This piece carries an infrared distance sensor in a rear corner of a mobile robot, where it looks through a round window in the skin at the floor behind.

All positions are from the base plate's top face, on the axis of the corner's curve, with y outward along the line of sight.
- Sensor face: middle at y 76, 26 mm up, looking 45° below level.
- Sensor: body 30 × 13 mm, 13 mm from back to face, ears with holes 37 mm apart.
- Plate, at y 59: M3 threads at x ±32, 6.3 mm holes at x ±20.
- Skin: its inner face is at y 92 where it is 46 mm above the plate, and farther out below that.

Loads are the sensor's few grams and vibration from sills. Left and right use the same piece, 240 a year in all.

The sensor has to stand above the plate and look steeply down, so the holder is a short post with an overhanging seat. Printed PA12 gives the 45° face directly, and 240 a year doesn't justify a mould.

The seat is 14 mm high and lies 13 mm behind the sensor's face, along its line of sight. The post is 48 mm wide, enough for screws 37 mm apart, and 46 mm tall. It reaches y 72, well inside the skin.

Below the seat, a window 36 × 23 mm takes out material that carries almost nothing. It leaves a 6 mm leg on each side.

The foot is 74 × 15 × 4 mm with an M3 screw at each end. Two 6 mm pegs fix position and direction in the plate's holes, so a replaced holder aims as before. The sensor is held by thread-forming screws in 2.3 mm pilots, 9 mm deep.

The model, in OpenSCAD:

```openscad
// Rear drop holder.

$fn = 96;

LEAD_IN = 0.5;
CLEAR = 3.4;  // clearance holes for screws
PILOT = 2.3;  // for 2.9 thread-forming screws
PEG = [6, 2.5];
BASE_R = 110;
PLATE_Z = 110;
PLATE_T = 4;
PLATE_TOP = PLATE_Z + PLATE_T;
DROP_SENSOR = [30, 13, 13];
DROP_HOLES = 37;
DROP_DIP = 45;
DROP_R = 76;  // of the sensor's face; R from the middle of the base's corner
DROP_Z = 140;
HOLDER_W = 48;
HOLDER_TOP = 46;
HOLDER_SEAT = 14;
HOLDER_PILOT = 9;
HOLDER_FOOT = [74, 15, 4];
HOLDER_R = 59;
HOLDER_SCREWS = 64;
HOLDER_PEGS = 40;
HOLDER_WINDOW = [36, 23, 4];
SIDES = [-1, 1];
eps = 0.01;

module rounded_rectangle(width, length, radius) {
    offset(r = radius)
        square([width - 2 * radius, length - 2 * radius], center = true);
}

// Pegs that stand on the places.
module peg() {
    rotate_extrude()
        polygon([
            [0, 0],
            [PEG[0] / 2, 0],
            [PEG[0] / 2, PEG[1] - LEAD_IN],
            [PEG[0] / 2 - LEAD_IN, PEG[1]],
            [0, PEG[1]]
        ]);
}

module drop_seat() {
    translate([0, DROP_R, DROP_Z - PLATE_TOP])
        rotate([90 - DROP_DIP, 0, 0])
            translate([0, 0, DROP_SENSOR[2]])
                children();
}

// A point of the seat in the side view (y, z).
function seat_point(v) = [
    DROP_R + v * sin(DROP_DIP) - DROP_SENSOR[2] * cos(DROP_DIP),
    DROP_Z - PLATE_TOP + v * cos(DROP_DIP) + DROP_SENSOR[2] * sin(DROP_DIP)
];

module foot() {
    linear_extrude(HOLDER_FOOT[2])
        translate([0, HOLDER_R])
            difference() {
                rounded_rectangle(HOLDER_FOOT[0], HOLDER_FOOT[1], 4);
                for (i = SIDES)
                    translate([i * HOLDER_SCREWS / 2, 0])
                        circle(d = CLEAR);
            }
}

module body() {
    heel = HOLDER_R - HOLDER_FOOT[1] / 2;
    toe = HOLDER_R + HOLDER_FOOT[1] / 2;
    low = seat_point(-HOLDER_SEAT / 2);
    high = seat_point(HOLDER_SEAT / 2);
    brow = high[0] + (HOLDER_TOP - high[1]) * tan(DROP_DIP - 90);

    rotate([90, 0, 90])
        linear_extrude(HOLDER_W, center = true)
            polygon([
                [heel, 0], [toe, 0], low, high,
                [brow, HOLDER_TOP], [heel, HOLDER_TOP]
            ]);
}

// Stands on the plate and aims a drop sensor; the origin is the middle of the base's corner.
module drop_holder() {
    difference() {
        union() {
            foot();
            body();
            for (i = SIDES)
                translate([i * HOLDER_PEGS / 2, HOLDER_R, 0])
                    rotate([180, 0, 0])
                        peg();
        }
        drop_seat()
            for (i = SIDES)
                translate([i * DROP_HOLES / 2, 0, -eps])
                    cylinder(d = PILOT, h = HOLDER_PILOT + eps);
    }
}

difference() {
    drop_holder();
    translate([0, BASE_R, HOLDER_FOOT[2] + HOLDER_WINDOW[1] / 2])
        rotate([90, 0, 0])
            linear_extrude(BASE_R)
                rounded_rectangle(HOLDER_WINDOW[0], HOLDER_WINDOW[1], HOLDER_WINDOW[2]);
}
```
